We need the upper cover of a steering servo, which also mounts it in the car. Datum: x from the case's middle toward the output, z up from the servo's underside; mm.

It closes on a 40.5 x 21 frame at z 14.2; four 2 mm screws at (±18.15, ±8.4) reach z 19.3. The frame's lip enters the cover by 1 mm, 0.05 clear a side; an O-ring of 0.7 cord round the frame's top, squeezed to 0.5 under the cover's rim, seals the seam. The car takes M3 screws in 5.2 rubber bushes on 49 x 10, seated at z 15.8.

It holds:
- bearing 6 x 10 x 2.5 at (9.25, 0), from z 23.2, 232 N; above it a shim 8 x 0.1 and an O-ring 6 x 0.8 on the shaft;
- 3 mm bush at (-0.36, -1.92), z 23.1 to 24.8, 60 N;
- 1.5 pins, tops z 25.4, at (-11.4, 0) and (-5.68, 3.58), their gears ending at z 24.25.

Four wheels turn inside it: the first, 10.9 across, at (-11.4, 0), z 19.2 to 20.2; the second, 10.9, at (-5.68, 3.58), z 23.1 to 24.1; the third, 12.7, on the bush's axis, z 20.7 to 22.8; the output's, 16.1, z 17.85 to 20.45.

A lug on the output, radius 7, 2.6 wide, z 20.45 to 22.9, must stop 95° either side of 11° from x, at 0.75 N m. The horn's hub starts at z 27.7. A label 0.1 thick, 22.7 x 11.2 at most, is glued on top. Dust and splashes; 8,000 a year.

One moulding can carry the mount, the upper seats and the stops, so that rod forces pass straight from bearing to lugs. PA6-GF30 gives the stiffness; the general wall is 1.2 mm.

The lugs are 2.6 mm thick, 54 mm long overall, with a low rib and a blended root. Their holes are open at the ends.

The bearing's seat is 0.04 mm tight. Above it a 7.3 mm gland squeezes the O-ring by about 19%, and the shim closes the gland from below. The boss round it ends at z 27.35, 0.35 mm under the hub.

Two stop blocks, 3.6 mm thick, run from the bearing's boss to the side walls, so the roof does not carry the blow alone. Slots core them to avoid thick plastic. The lug presses with about 125 N on nearly 4 mm².

Moulded pin seats can wander. The one at (-11.4, 0) is a slot, 0.1 mm longer toward the other pin, so that both pins enter.

CAD program (FreeCAD, mm):

```python
"""Gear cover."""

import math
import FreeCAD as App
import Part
from FreeCAD import Vector

CASE_L, CASE_W, CORNER_R = 40.5, 21, 1.4
WALL = 1.2
DRAFT = 0.5
HIGH_SEAM_Z = 14.2
TOP_Z = 25.8
EDGE_R, INSIDE_R = 0.3, 0.5
LEAD_IN = 0.3  # at the mouths of the bearing's seat and the screws' pilot holes; the other seats have BORE_LEAD
LIP_PLAY = 0.05
SCREW_INSET = 2.1
CASE_SCREW_PILOT = 1.7
PILOT_DEPTH = 6
POST_R = 2
SCREW_XY = [(sx * (CASE_L / 2 - SCREW_INSET), sy * (CASE_W / 2 - SCREW_INSET)) for sx in (-1, 1) for sy in (-1, 1)]
LUG_L, LUG_Z, LUG_T, LUG_R, LUG_ROOT_R = 54, 15.8, 2.6, 1.2, 0.7
MOUNT_X, MOUNT_Y, MOUNT_D, MOUNT_SLOT = 49, 10, 5.2, 3.6
LUG_EDGE_R = 0.2
RIB_W, RIB_ROOT_H, RIB_TIP_H = 2.4, 0.6, 0.2
TAIL_LEDGE_Z, TAIL_SLOPE_X = 22.8, (-17.4, -14.7)
NOSE_LEDGE_Z, NOSE_SLOPE_X = 21.3, (9.2, 13.6)
DOME_D, DOME_DRAFT = 19, 2
COLLAR_D, COLLAR_Z = 12.8, 26.6
CROWN_D, CROWN_Z = 11.4, 27.1
GLAND_BOSS_D, GLAND_BOSS_Z = 8.8, 27.35  # under the hub
HALF_RING_D, HALF_RING_H = 15.4, 0.7
PIN_CAP_D, PIN_CAP_H = 3.7, 0.45
ROOF_Z = TOP_Z - WALL
LABEL_X = (-14, 8.7)
LABEL_Y = (-9.7, 1.5)
LABEL_R = 1.2
LABEL_GAP = 0.5
LABEL_RECESS, LABEL_MARGIN = 0.15, 0.1
SHIFT = 0.4
SHORT_TIP = 0.87


class Gear:
    def __init__(self, module, teeth, shift, addendum=1):
        self.module, self.teeth, self.shift, self.addendum = module, teeth, shift, addendum


MOTOR_PINION, FIRST_WHEEL = Gear(0.3, 9, SHIFT, SHORT_TIP), Gear(0.3, 35, -SHIFT)
FIRST_PINION, SECOND_WHEEL = Gear(0.3, 10, SHIFT, SHORT_TIP), Gear(0.3, 35, -SHIFT)
SECOND_PINION, THIRD_WHEEL = Gear(0.3, 10, SHIFT, SHORT_TIP), Gear(0.3, 41, -SHIFT)
THIRD_PINION, OUTPUT_WHEEL = Gear(0.4, 10, SHIFT, SHORT_TIP), Gear(0.4, 39, -SHIFT)
STAGES = [(MOTOR_PINION, FIRST_WHEEL), (FIRST_PINION, SECOND_WHEEL), (SECOND_PINION, THIRD_WHEEL), (THIRD_PINION, OUTPUT_WHEEL)]
CENTRES = [pinion.module * (pinion.teeth + wheel.teeth) / 2 for pinion, wheel in STAGES]
FAST_GEAR_Z, FAST_GEAR_L = 18.95, 5.3  # first and second pinion
BORE_LEAD = 0.15
GEAR_GAP = 0.2
FLOAT_BELOW, FLOAT_ABOVE = 0.05, 0.15
SEAT_PRESS = 0.04
FAST_PIN_D, FAST_PIN_Z, PIN_L, PIN_BOSS_WALL = 1.5, 17.4, 8, 1
PIN_SLOT_PLAY = 0.1
THIRD_GEAR_Z = 17.65
THIRD_GEAR_L = 5.35
BUSH_D = 3
BUSH_L = 1.7
BUSH_PROUD = 0.1
TOP_BUSH_FOOT = THIRD_GEAR_Z + THIRD_GEAR_L + BUSH_PROUD


def tip_d(gear):
    return gear.module * (gear.teeth + 2 * gear.shift + 2 * gear.addendum)


def polar(radius, angle, centre=(0, 0)):
    return centre[0] + radius * math.cos(math.radians(angle)), centre[1] + radius * math.sin(math.radians(angle))


def bearing_to(a, b):
    return math.degrees(math.atan2(b[1] - a[1], b[0] - a[0]))


OUTPUT_XY, FIRST_XY, SECOND_ANGLE = (9.25, 0), (-11.4, 0), 32
SECOND_XY = polar(CENTRES[1], SECOND_ANGLE, FIRST_XY)
SPAN = math.dist(SECOND_XY, OUTPUT_XY)
SWING = math.degrees(math.acos((CENTRES[2] ** 2 + SPAN**2 - CENTRES[3] ** 2) / (2 * CENTRES[2] * SPAN)))
THIRD_XY = polar(CENTRES[2], bearing_to(SECOND_XY, OUTPUT_XY) - SWING, SECOND_XY)
TRAVEL = 95
BEARING = (6, 10, 2.5)
TOP_BEARING_Z = 23.2
STOP_ANGLE = round(bearing_to(THIRD_XY, OUTPUT_XY))
STOP_LUG_W = 2.6
STOP_BLOCK_T, STOP_BLOCK_Z, STOP_CORE_W, STOP_CORE_R = 3.6, 20.75, 1.3, 7.5
SHAFT_GLAND_D = 7.3
SHAFT_GLAND_Z = 26.75
SHAFT_HOLE_D = 6.3
SHIM_D = 8
SHIM_T = 0.1
SHIM_PLAY = 0.1
SHIM_Z = TOP_BEARING_Z + BEARING[2]
DRUM_T = 1
Z_AXIS = Vector(0, 0, 1)


def at(xy, z):
    return Vector(xy[0], xy[1], z)


def slope(height, angle=DRAFT):
    return height * math.tan(math.radians(angle))


def rounded_polygon(points, radii):
    """A closed wire with a radius, or none, at each corner."""
    corners = []
    for i, point in enumerate(points):
        back = (points[i - 1] - point).normalize()
        ahead = (points[(i + 1) % len(points)] - point).normalize()
        half = back.getAngle(ahead) / 2
        reach = radii[i] / math.tan(half)
        middle = point + (back + ahead).normalize() * (radii[i] / math.sin(half) - radii[i])
        corners.append((point + back * reach, middle, point + ahead * reach))
    edges = []
    for i, corner in enumerate(corners):
        if radii[i]:
            edges.append(Part.Arc(*corner).toShape())
        edges.append(Part.makeLine(corner[2], corners[(i + 1) % len(corners)][0]))
    return Part.Wire(edges)


def rounded_rectangle(length, width, radius, z, centre=(0, 0)):
    x, y = length / 2, width / 2
    points = [at((centre[0] + u, centre[1] + v), z) for u, v in ((-x, -y), (x, -y), (x, y), (-x, y))]
    return rounded_polygon(points, [radius] * 4)


def slot(start, end, d, z):
    """A slot along x, between the centres of its round ends."""
    r = d / 2
    return Part.Wire([
        Part.makeLine(Vector(start, -r, z), Vector(end, -r, z)),
        Part.Arc(Vector(end, -r, z), Vector(end + r, 0, z), Vector(end, r, z)).toShape(),
        Part.makeLine(Vector(end, r, z), Vector(start, r, z)),
        Part.Arc(Vector(start, r, z), Vector(start - r, 0, z), Vector(start, -r, z)).toShape(),
    ])


def raised(wire, height):
    return Part.Face(wire).extrude(Vector(0, 0, height))


def drafted_plan(length, width, radius, height):
    """A rounded block raised from the lugs' underside, narrowing by the mould's draft."""
    inset = slope(height)
    foot = rounded_rectangle(length, width, radius, LUG_Z)
    top = rounded_rectangle(length - 2 * inset, width - 2 * inset, radius - inset, LUG_Z + height)
    return Part.makeLoft([foot, top], True, True)


def label_pocket():
    cap_gap = PIN_CAP_D / 2 + LABEL_GAP + EDGE_R
    grow = LABEL_MARGIN
    z = TOP_Z - LABEL_RECESS
    pocket = raised(rounded_rectangle(LABEL_X[1] - LABEL_X[0] + 2 * grow, LABEL_Y[1] - LABEL_Y[0] + 2 * grow, LABEL_R + grow, z,
                                      (sum(LABEL_X) / 2, sum(LABEL_Y) / 2)), LABEL_RECESS)
    pocket = pocket.cut(Part.makeCylinder(COLLAR_D / 2 + EDGE_R - grow, LABEL_RECESS, at(OUTPUT_XY, z)))
    notch_centre = (FIRST_XY[0] - cap_gap - grow, FIRST_XY[1] + cap_gap + grow)
    return pocket.cut(raised(rounded_rectangle(4 * cap_gap, 4 * cap_gap, cap_gap - grow, z, notch_centre), LABEL_RECESS))


def room_outline(z, inset=0):
    """The inside of the case, between its four corner posts."""
    x, y = CASE_L / 2 - WALL - inset, CASE_W / 2 - WALL - inset
    post = SCREW_INSET + POST_R - WALL
    quarter = [(x, y - post), (x - post, y - post), (x - post, y)]
    corners = [Vector(sx * u, sy * v, z) for sx, sy in ((1, 1), (-1, 1), (-1, -1), (1, -1)) for u, v in quarter[::sx * sy]]
    return rounded_polygon(corners, [INSIDE_R - inset, post - 2 * EDGE_R + inset, INSIDE_R - inset] * 4)


def cover_profile(inset=0):
    """The gear cover from the side: a ledge and a slope at each end."""
    nose = inset * math.tan(math.atan2(TOP_Z - NOSE_LEDGE_Z, NOSE_SLOPE_X[1] - NOSE_SLOPE_X[0]) / 2)
    tail = inset * math.tan(math.atan2(TOP_Z - TAIL_LEDGE_Z, TAIL_SLOPE_X[1] - TAIL_SLOPE_X[0]) / 2)
    points = [(-LUG_L, 0), (LUG_L, 0), (LUG_L, NOSE_LEDGE_Z - inset), (NOSE_SLOPE_X[1] - nose, NOSE_LEDGE_Z - inset),
              (NOSE_SLOPE_X[0] - nose, TOP_Z - inset), (TAIL_SLOPE_X[1] + tail, TOP_Z - inset),
              (TAIL_SLOPE_X[0] + tail, TAIL_LEDGE_Z - inset), (-LUG_L, TAIL_LEDGE_Z - inset)]
    r = 2 * EDGE_R
    profile = rounded_polygon([Vector(x, -CASE_W, z) for x, z in points], [0, 0, 0, r, r, r, r, 0])
    return Part.Face(profile).extrude(Vector(0, 2 * CASE_W, 0))


def seat(d, depth, lead=LEAD_IN):
    """A blind seat with a lead-in; its mouth lies on z = 0."""
    mouth = Part.makeCone(d / 2 + lead / 2, d / 2, lead)
    return mouth.fuse(Part.makeCylinder(d / 2, depth - lead, Vector(0, 0, lead)))


def slotted_seat(d, play, depth, lead):
    """A blind seat with a lead-in, longer by play along x; its mouth lies on z = 0."""
    neck = slot(-play / 2, play / 2, d, lead)
    mouth = Part.makeLoft([slot(-play / 2, play / 2, d + lead, 0), neck], True, True)
    return mouth.fuse(raised(neck, depth - lead))


def rim(part, z, d):
    """The circular edges of that diameter at that height."""
    return [e for e in part.Edges
            if isinstance(e.Curve, Part.Circle) and abs(e.Curve.Radius - d / 2) < 0.01 and abs(e.CenterOfMass.z - z) < 0.01]


def flat_edges(part, z):
    """The edges that lie at that height."""
    return [e for e in part.Edges if e.BoundBox.ZMin > z - 0.01 and e.BoundBox.ZMax < z + 0.01]


PIN_XY = [FIRST_XY, SECOND_XY]


def cover_skin():
    """The gear cover's outside, as one solid."""
    lug_top = LUG_Z + LUG_T
    # Body and lug plate, both a little wide, so that the blends run out on the sides
    skin = drafted_plan(CASE_L, CASE_W + LIP_PLAY, CORNER_R, TOP_Z - LUG_Z + 1)
    skin = skin.common(cover_profile()).removeSplitter()
    skin = skin.makeFillet(EDGE_R, [e for e in skin.Edges if e.BoundBox.ZMin > lug_top and e.Length < CASE_W
                                    and abs(e.CenterOfMass.y) > CASE_W / 4])
    skin = skin.fuse(raised(rounded_rectangle(CASE_L, CASE_W + LIP_PLAY, CORNER_R, LUG_Z), HIGH_SEAM_Z - LUG_Z)).removeSplitter()
    plate = Part.makeBox(LUG_L + 4, CASE_W + 4, LUG_T, Vector(-LUG_L / 2 - 2, -CASE_W / 2 - 2, LUG_Z))
    skin = skin.fuse(plate).removeSplitter()
    skin = skin.makeFillet(LUG_ROOT_R, [e for z in (LUG_Z, lug_top) for e in flat_edges(skin, z)
                                        if abs(e.CenterOfMass.x) < CASE_L / 2 + 0.1 and abs(e.CenterOfMass.y) < CASE_W / 2 + 0.1])
    limits = drafted_plan(LUG_L, CASE_W, LUG_R, TOP_Z - LUG_Z + 2)
    limits = limits.fuse(raised(rounded_rectangle(LUG_L, CASE_W, LUG_R, LUG_Z), -LUG_Z))
    skin = skin.common(limits).removeSplitter()
    # Dome over the output gear
    dome_top_r = DOME_D / 2 - slope(TOP_Z - NOSE_LEDGE_Z, DOME_DRAFT)
    dome = Part.makeCone(DOME_D / 2, dome_top_r, TOP_Z - NOSE_LEDGE_Z, at(OUTPUT_XY, NOSE_LEDGE_Z))
    dome = dome.makeFillet(2 * EDGE_R, rim(dome, TOP_Z, 2 * dome_top_r))
    skin = skin.fuse(dome).removeSplitter()
    # Shaft collar, and the half ring over the stop lug's track
    collar = Part.makeCylinder(COLLAR_D / 2, COLLAR_Z - TOP_Z, at(OUTPUT_XY, TOP_Z))
    collar = collar.fuse(Part.makeCylinder(CROWN_D / 2, CROWN_Z - TOP_Z, at(OUTPUT_XY, TOP_Z))).removeSplitter()
    collar = collar.fuse(Part.makeCylinder(GLAND_BOSS_D / 2, GLAND_BOSS_Z - TOP_Z, at(OUTPUT_XY, TOP_Z))).removeSplitter()
    collar = collar.makeFillet(EDGE_R, rim(collar, COLLAR_Z, COLLAR_D) + rim(collar, CROWN_Z, CROWN_D))
    skin = skin.fuse(collar).removeSplitter()
    ring = Part.makeCylinder(HALF_RING_D / 2, HALF_RING_H, at(OUTPUT_XY, TOP_Z))
    ring = ring.makeFillet(EDGE_R, rim(ring, TOP_Z + HALF_RING_H, HALF_RING_D))
    ring = ring.common(Part.makeBox(HALF_RING_D, 2 * HALF_RING_D, 4, Vector(OUTPUT_XY[0], -HALF_RING_D, TOP_Z - 2)))
    skin = skin.fuse(ring).removeSplitter()
    # Caps over the first and second pin
    for xy in PIN_XY:
        cap = Part.makeCylinder(PIN_CAP_D / 2, PIN_CAP_H, at(xy, TOP_Z))
        cap = cap.makeFillet(EDGE_R, rim(cap, TOP_Z + PIN_CAP_H, PIN_CAP_D))
        skin = skin.fuse(cap).removeSplitter()
    # Open mounting holes, and rounded edges on the lugs
    for y in (-MOUNT_Y / 2, MOUNT_Y / 2):
        hole = Part.makeCylinder(MOUNT_D / 2, LUG_T + 2, Vector(MOUNT_X / 2, y, LUG_Z - 1))
        hole = hole.fuse(Part.makeBox(LUG_L - MOUNT_X, MOUNT_SLOT, LUG_T + 2, Vector(MOUNT_X / 2, y - MOUNT_SLOT / 2, LUG_Z - 1)))
        hole = hole.removeSplitter()
        skin = skin.cut(hole).cut(hole.mirror(Vector(0, 0, 0), Vector(1, 0, 0)))
    skin = skin.removeSplitter()
    skin = skin.makeFillet(LUG_EDGE_R, [e for e in flat_edges(skin, lug_top)
                                        if abs(e.CenterOfMass.x) > CASE_L / 2 + LUG_ROOT_R + 0.1])
    # A low rib along each lug, which rises from its round tip and climbs the root blend
    tip, root = LUG_L / 2, CASE_L / 2 - 0.1
    side = [(-tip, 0), (tip, 0), (tip, RIB_TIP_H), (root, RIB_ROOT_H), (root, LUG_T),
            (-root, LUG_T), (-root, RIB_ROOT_H), (-tip, RIB_TIP_H)]
    root_r = LUG_ROOT_R + 0.1
    side = rounded_polygon([Vector(x, -RIB_W, lug_top + z) for x, z in side], [0, 0, 0, root_r, 0, 0, root_r, 0])
    ribs = Part.Face(side).extrude(Vector(0, 2 * RIB_W, 0))
    ribs = ribs.common(raised(rounded_rectangle(LUG_L - 3 * LUG_EDGE_R, RIB_W, 0.45 * RIB_W, lug_top), LUG_T))
    skin = skin.fuse(ribs).removeSplitter()
    # Recess for the label
    return skin.cut(label_pocket()).removeSplitter()


def stop_block(side):
    """Seen from above, the block that faces the stop lug at that end of its travel; it is cored toward the side wall"""
    height = ROOF_Z - STOP_BLOCK_Z
    inset = slope(height)
    y, half = side * (STOP_LUG_W + STOP_BLOCK_T) / 2, STOP_BLOCK_T / 2
    section = Part.makePolygon([Vector(0, y - half, ROOF_Z), Vector(0, y + half, ROOF_Z), Vector(0, y + half - inset, STOP_BLOCK_Z),
                                Vector(0, y - half + inset, STOP_BLOCK_Z), Vector(0, y - half, ROOF_Z)])
    block = Part.Face(section).extrude(Vector(CASE_W, 0, 0))
    core = Part.makeLoft([slot(STOP_CORE_R, 2 * CASE_W, STOP_CORE_W + 2 * inset, STOP_BLOCK_Z),
                          slot(STOP_CORE_R, 2 * CASE_W, STOP_CORE_W, ROOF_Z)], True, True)
    block = block.cut(core.translated(Vector(0, y, 0)))
    block.Placement = App.Placement(at(OUTPUT_XY, 0), App.Rotation(Z_AXIS, STOP_ANGLE + side * TRAVEL))
    block = block.common(Part.makeBox(CASE_L, CASE_W - WALL, height + 2, Vector(-CASE_L / 2, -(CASE_W - WALL) / 2, STOP_BLOCK_Z - 1)))
    for xy, r in ((THIRD_XY, tip_d(THIRD_WHEEL) / 2 + GEAR_GAP), (OUTPUT_XY, (BEARING[1] + LEAD_IN) / 2)):
        block = block.cut(Part.makeCone(r + inset, r, height, at(xy, STOP_BLOCK_Z)))
    return block


outside, width = BEARING[1:]
cover = cover_skin()
# Gear room
room = Part.makeLoft([room_outline(HIGH_SEAM_Z), room_outline(TOP_Z, slope(TOP_Z - HIGH_SEAM_Z))], True, True)
room = room.common(cover_profile(WALL)).removeSplitter()
room = room.makeFillet(EDGE_R, [e for e in room.Edges if e.BoundBox.ZMin > LUG_Z and e.BoundBox.YLength < CASE_W / 2])
drum = Part.makeCone(DOME_D / 2 - DRUM_T, DOME_D / 2 - WALL - slope(ROOF_Z - LUG_Z), ROOF_Z - LUG_Z, at(OUTPUT_XY, LUG_Z))
room = room.fuse(drum).removeSplitter()
cover = cover.cut(room).removeSplitter()
# Boss of the upper bearing, and the stop blocks that tie it to the side walls
cover = cover.fuse(Part.makeCylinder(outside / 2 + WALL, ROOF_Z - TOP_BEARING_Z, at(OUTPUT_XY, TOP_BEARING_Z))).removeSplitter()
for side in (-1, 1):
    cover = cover.fuse(stop_block(side)).removeSplitter()
# Seat of the third gear's upper bush, ribbed to the bearing's boss and clear of the second wheel
mouth = TOP_BUSH_FOOT + BUSH_PROUD
boss = Part.makeCylinder(BUSH_D / 2 + PIN_BOSS_WALL, ROOF_Z - mouth, at(THIRD_XY, mouth))
rib = Part.makeBox(CENTRES[3] / 2, WALL, ROOF_Z - mouth, Vector(0, -WALL / 2, 0))
rib.rotate(Vector(0, 0, 0), Z_AXIS, bearing_to(THIRD_XY, OUTPUT_XY))
rib.translate(at(THIRD_XY, mouth))
boss = boss.fuse(rib).removeSplitter()
boss = boss.cut(Part.makeCylinder(tip_d(SECOND_WHEEL) / 2 + GEAR_GAP, ROOF_Z - mouth + 2, at(SECOND_XY, mouth - 1)))
cover = cover.fuse(boss).removeSplitter()
cover = cover.cut(seat(BUSH_D, BUSH_L - BUSH_PROUD, BORE_LEAD).translated(at(THIRD_XY, mouth)))
# Bearing seat, recess of the shim, and gland of the shaft ring
cover = cover.cut(seat(outside - SEAT_PRESS, width).translated(at(OUTPUT_XY, TOP_BEARING_Z)))
cover = cover.cut(Part.makeCylinder((SHIM_D + SHIM_PLAY) / 2, width + SHIM_T + SHIM_PLAY, at(OUTPUT_XY, TOP_BEARING_Z)))
cover = cover.cut(Part.makeCylinder(SHAFT_HOLE_D / 2, GLAND_BOSS_Z - TOP_BEARING_Z, at(OUTPUT_XY, TOP_BEARING_Z)))
mouth = SHIM_Z + SHIM_T + SHIM_PLAY
cover = cover.cut(seat(SHAFT_GLAND_D, SHAFT_GLAND_Z - mouth, BORE_LEAD).translated(at(OUTPUT_XY, mouth)))
# Upper seats of the gear pins, one slotted and one round
mouth = FAST_GEAR_Z + FAST_GEAR_L + FLOAT_ABOVE
depth = FAST_PIN_Z + PIN_L + FLOAT_BELOW - mouth
for xy in PIN_XY:
    cover = cover.fuse(Part.makeCylinder(FAST_PIN_D / 2 + PIN_BOSS_WALL, ROOF_Z - mouth, at(xy, mouth))).removeSplitter()
first_seat = slotted_seat(FAST_PIN_D, PIN_SLOT_PLAY, depth, BORE_LEAD)
first_seat.rotate(Vector(0, 0, 0), Z_AXIS, SECOND_ANGLE)
first_seat.translate(at(FIRST_XY, mouth))
cover = cover.cut(first_seat)
cover = cover.cut(seat(FAST_PIN_D, depth, BORE_LEAD).translated(at(SECOND_XY, mouth)))
# Pilot holes of the case screws
for xy in SCREW_XY:
    cover = cover.cut(seat(CASE_SCREW_PILOT, PILOT_DEPTH).translated(at(xy, HIGH_SEAM_Z)))

result = cover.removeSplitter()
Part.show(result)
```
